- Middle shaft of a robot joint's two-stage belt drive: a large wheel turns it, and it drives the second belt.
- All heights in mm from the gearbox's outer face.
- Bearings 4 x 8 x 2 at 1.3 to 3.3 and 18.7 to 20.7.
- Large wheel: bonded on between 3.9 and 8.7, passing 0.83 N m at peak.
- Second belt: AT3, 6 wide, at 11.5 to 17.5, to a 30-tooth wheel at 3:1. It pulls 175 N at peak and must not creep down.
- Two belt rollers have their axes 11.2 from this one; their noses, up to 6.6 across at height 9.7, widen to the full 11 at 11.5.
- The upper bearing takes about 130 N at peak.
- 120 a year.

Both bearings and the teeth must share one axis, so shaft and pulley are a single piece of aluminium 7075. The journals are turned in one chucking; the flats and the ten grooves are milled afterwards.

The journals are 4.005 mm, a light press in the bearings. At the peak, 130 N acts 1 mm from the shoulder and bends the 4 mm section by about 21 MPa, which aluminium bears easily.

The wheel's seat is 8 mm across with flats 6 mm apart, so torque doesn't rest on adhesive alone. Above it, an 11 mm collar does two jobs: the wheel stops against it, and it keeps the second belt from creeping down. It stays clear of the rollers' noses. Shoulders 5 mm across touch only the bearings' inner rings.

The model, in CadQuery:

```python
"""Small centre pulley."""

import math
import cadquery as cq

PITCH = 3
SMALL_TEETH = 10
SMALL_R = SMALL_TEETH * PITCH / (2 * math.pi)
BELT_LAND = 0.2
GROOVE_R, GROOVE_CORNER, GROOVE_FLANK = 0.8, (4.15, 0.24), 25  # 10-tooth AT3 groove; its corners are rounded about this point for an end mill
CENTRE_SEAT_D, CENTRE_FLATS, CENTRE_SEAT_Z, CENTRE_COLLAR_Z, CENTRE_COLLAR_D = 8, 6, 3.9, 8.7, 11  # the collar is also the second belt's flange
CENTRE_TEETH_Z = 10.8
TEETH_TOP = 18.2
CENTRE_SHOULDER_D = 5
JOURNAL_D = 4.005  # k5 in the MR84
SMALL_BEARING = (4, 8, 2)
CENTRE_LOW = 1.3
CENTRE_HIGH = 18.7
LEAD_IN = 0.3


def polar(r, angle, about=(0, 0)):
    return about[0] + r * math.cos(math.radians(angle)), about[1] + r * math.sin(math.radians(angle))


def turned(profile):
    """The solid of revolution of (diameter, z) points."""
    return cq.Workplane("XZ").polyline([(d / 2, z) for d, z in profile]).close().revolve(360, (0, 0), (0, 1))


SMALL_OD = round(2 * (SMALL_R - BELT_LAND), 2)


def small_groove(z0, z1):
    side, middle, floor = (polar(GROOVE_R, angle, GROOVE_CORNER) for angle in (90 + GROOVE_FLANK, 135 + GROOVE_FLANK / 2, 180))
    mouth = polar(2, GROOVE_FLANK, side)
    return (
        cq.Workplane("XY", origin=(0, 0, z0))
        .moveTo(*mouth)
        .lineTo(*side)
        .threePointArc(middle, floor)
        .lineTo(floor[0], -floor[1])
        .threePointArc((middle[0], -middle[1]), (side[0], -side[1]))
        .lineTo(mouth[0], -mouth[1])
        .close()
        .extrude(z1 - z0)
    )


CENTRE_BOTTOM, CENTRE_TOP = CENTRE_LOW, CENTRE_HIGH + SMALL_BEARING[2]
CENTRE_PROFILE = [(JOURNAL_D - 2 * LEAD_IN, CENTRE_BOTTOM), (JOURNAL_D, CENTRE_BOTTOM + LEAD_IN), (JOURNAL_D, CENTRE_LOW + SMALL_BEARING[2]), (CENTRE_SHOULDER_D, CENTRE_LOW + SMALL_BEARING[2]),
                  (CENTRE_SHOULDER_D, CENTRE_SEAT_Z), (CENTRE_SEAT_D - 2 * LEAD_IN, CENTRE_SEAT_Z), (CENTRE_SEAT_D, CENTRE_SEAT_Z + LEAD_IN), (CENTRE_SEAT_D, CENTRE_COLLAR_Z),
                  (CENTRE_COLLAR_D, CENTRE_COLLAR_Z), (CENTRE_COLLAR_D, CENTRE_TEETH_Z), (SMALL_OD, CENTRE_TEETH_Z), (SMALL_OD, TEETH_TOP), (CENTRE_SHOULDER_D, TEETH_TOP),
                  (CENTRE_SHOULDER_D, CENTRE_HIGH), (JOURNAL_D, CENTRE_HIGH), (JOURNAL_D, CENTRE_TOP - LEAD_IN), (JOURNAL_D - 2 * LEAD_IN, CENTRE_TOP)]

pulley = turned([(0, CENTRE_BOTTOM), *CENTRE_PROFILE, (0, CENTRE_TOP)])

groove = small_groove(CENTRE_TEETH_Z, TEETH_TOP)
for i in range(SMALL_TEETH):
    pulley = pulley.cut(groove.rotate((0, 0, 0), (0, 0, 1), i * 360 / SMALL_TEETH))

flats = (
    cq.Workplane("XY", origin=(0, 0, CENTRE_SEAT_Z))
    .pushPoints([(0, side * (CENTRE_FLATS + CENTRE_SEAT_D) / 2) for side in (1, -1)])
    .box(CENTRE_SEAT_D, CENTRE_SEAT_D, CENTRE_COLLAR_Z - CENTRE_SEAT_Z, centered=(True, True, False))
)

result = pulley.cut(flats)
```
